Under the deck of a wafer polisher, a crank with 4.2 mm throw rocks an arm's post through a link. This lever joins the link to the post. Sizes in mm, heights from the axis of the post's cross pin.
- The post must swing 8° in all.
- Post: 14.98 diameter, with a 4 mm cross hole square to the lever. The spring pin in it is 24 long.
- A spacer on the post bears on the lever at +4.
- Link pin: 60 from the post's axis, 5.02 knurled shank, 5 long, pressed in from below; its collar seats at -4.
- A fixed plate at the same height comes within 18.4 of the link pin's axis.
- Load with the arm blocked: 476 N at the link pin, square to the lever.
- Dry surroundings; 240 a year.

At 60 mm between centres, the crank gives 2 asin(4.2 / 60) = 8.0°, as asked. The lever is laser-cut from 8 mm S235 and zinc plated. Its post bore and pin hole are reamed, since a laser edge is too rough for these fits, and the cross hole is drilled through the edge.

The blocked arm decides the hub: 476 N × 0.060 m = 28.6 N m passes through the cross pin. The pin bears on 4.5 mm of steel each side, at a mean radius of 9.75 mm. That is 28,600 / 19.5 = 1,467 N a side, or 81 MPa on 4 × 4.5 mm, well under the steel's 235 MPa. A hub 26 mm across hides the pin's ends by 1 mm each. In the 8 mm thickness the cross hole leaves 2 mm above and below.

Towards the link the lever tapers to an end of 8 mm radius. That leaves 5.5 mm round the link pin and 10 mm to the fixed plate.

The model, in CadQuery:

```python
"""Rocker. Here z = 0 is its underside, so the cross pin's axis lies at z = 4."""

import math
import cadquery as cq

ROCKER_L = 60
ROCKER_T = 8
ROCKER_HUB_R = 13
ROCKER_BORE = 15
PIN_SHANK = (5, 5)
CROSS_D = 4  # nominal diameter: that of the drilled hole


def lozenge(r0, r1, length):
    """Two round ends, the first at the origin, joined by their tangents."""
    s = (r0 - r1) / length
    c = math.sqrt(1 - s * s)
    return (
        cq.Workplane("XY")
        .moveTo(r0 * s, r0 * c)
        .threePointArc((-r0, 0), (r0 * s, -r0 * c))
        .lineTo(length + r1 * s, -r1 * c)
        .threePointArc((length + r1, 0), (length + r1 * s, r1 * c))
        .close()
    )


rocker = (
    lozenge(ROCKER_HUB_R, 8, ROCKER_L)
    .pushPoints([(0, 0)])
    .circle(ROCKER_BORE / 2)
    .pushPoints([(ROCKER_L, 0)])
    .circle(PIN_SHANK[0] / 2)
    .extrude(ROCKER_T)
)

cross_hole = (
    cq.Workplane("XZ", origin=(0, 0, ROCKER_T / 2))
    .circle(CROSS_D / 2)
    .extrude(3 * ROCKER_HUB_R / 2, both=True)
)

result = rocker.cut(cross_hole)
```
